Hot gas from a breaker's arc chute has to leave, but flame and metal droplets should be held back. This part stands across the outlet. Heights are above the chamber floor.

- Side walls: 19 mm apart and 1.5 mm thick, each with a slot from 7.45 to 15.55 mm high and 1.6 mm wide along the gas flow.
- Below: a steel strip on the floor, 1 mm thick, which the part should keep from lifting.
- Above: a copper strap, 23.5 mm over the floor, at the opposite potential to the steel strip.
- Upstream: splitter plates end 0.4 mm before it.
- Free area for gas: at least 100 mm².
- It goes in sideways as the walls are closed on it, with no fasteners.
- Exposure: brief bursts of arc gas at short circuits.
- Make 300,000 a year, three for each breaker.

The baffle must insulate, since it stands between metal at both potentials, and survive short bursts of gas. Flame-retardant glass-filled polyamide does this in a flat moulding 1.5 mm thick.

Ten slots, 8.5 by 1.5 mm, give about 10 × 12.3 = 123 mm² of passage. Narrow slots cool the gas and stop larger droplets better than a few wide holes. The webs between them are also 1.5 mm, so the plate fills evenly.

The body is 18.8 mm wide and fits between the walls. A tab at each side, 8 mm high, reaches 1.1 mm into the wall's slot and carries the push of the gas. The lower edge stands 0.05 mm above the steel strip and so holds it down; the upper edge stops 0.1 mm short of the strap.

CAD program (FreeCAD, mm):

```python
"""Baffle. Z points up, with the chamber floor at Z = 8.5 (FLOOR); the gas flows toward +Y."""

import FreeCAD as App
import Part
from FreeCAD import Vector

PLAY = 0.2
FLOOR = 8.5
STRAP_T = 2
STRAP_Z = 33
STRAP_BACK = STRAP_Z - STRAP_T / 2
PLATE_W = 19
CHEEK_T = 1.5
BAFFLE_Y = 25.4
BAFFLE_TAB = (16, 24)
WING_W = PLATE_W + 2 * CHEEK_T
BAFFLE_W = WING_W - 0.8


def span(size):
    return -size / 2, size / 2


def slab(x, y, z):
    return Part.makeBox(x[1] - x[0], y[1] - y[0], z[1] - z[0], Vector(x[0], y[0], z[0]))


def slot(x, z, length, width):
    """An upright slot through the baffle, centred on x and z."""
    r = width / 2
    h = length / 2 - r
    a = Vector(x - r, BAFFLE_Y, z - h)
    b = Vector(x - r, BAFFLE_Y, z + h)
    c = Vector(x + r, BAFFLE_Y, z + h)
    d = Vector(x + r, BAFFLE_Y, z - h)
    wire = Part.Wire([
        Part.LineSegment(a, b).toShape(),
        Part.Arc(b, Vector(x, BAFFLE_Y, z + h + r), c).toShape(),
        Part.LineSegment(c, d).toShape(),
        Part.Arc(d, Vector(x, BAFFLE_Y, z - h - r), a).toShape(),
    ])
    return Part.Face(wire).extrude(Vector(0, CHEEK_T, 0))


y = (BAFFLE_Y, BAFFLE_Y + CHEEK_T)
baffle = slab(span(PLATE_W - PLAY), y, (FLOOR + 1.05, STRAP_BACK - 0.1))
baffle = baffle.fuse(slab(span(BAFFLE_W), y, BAFFLE_TAB)).removeSplitter()

middle = (FLOOR + 1 + STRAP_BACK) / 2
slots = [slot(3 * i, middle + dz, 8.5, 1.5) for i in range(-2, 3) for dz in (-5, 5)]
baffle = baffle.cut(Part.makeCompound(slots))

result = baffle
Part.show(result)
```
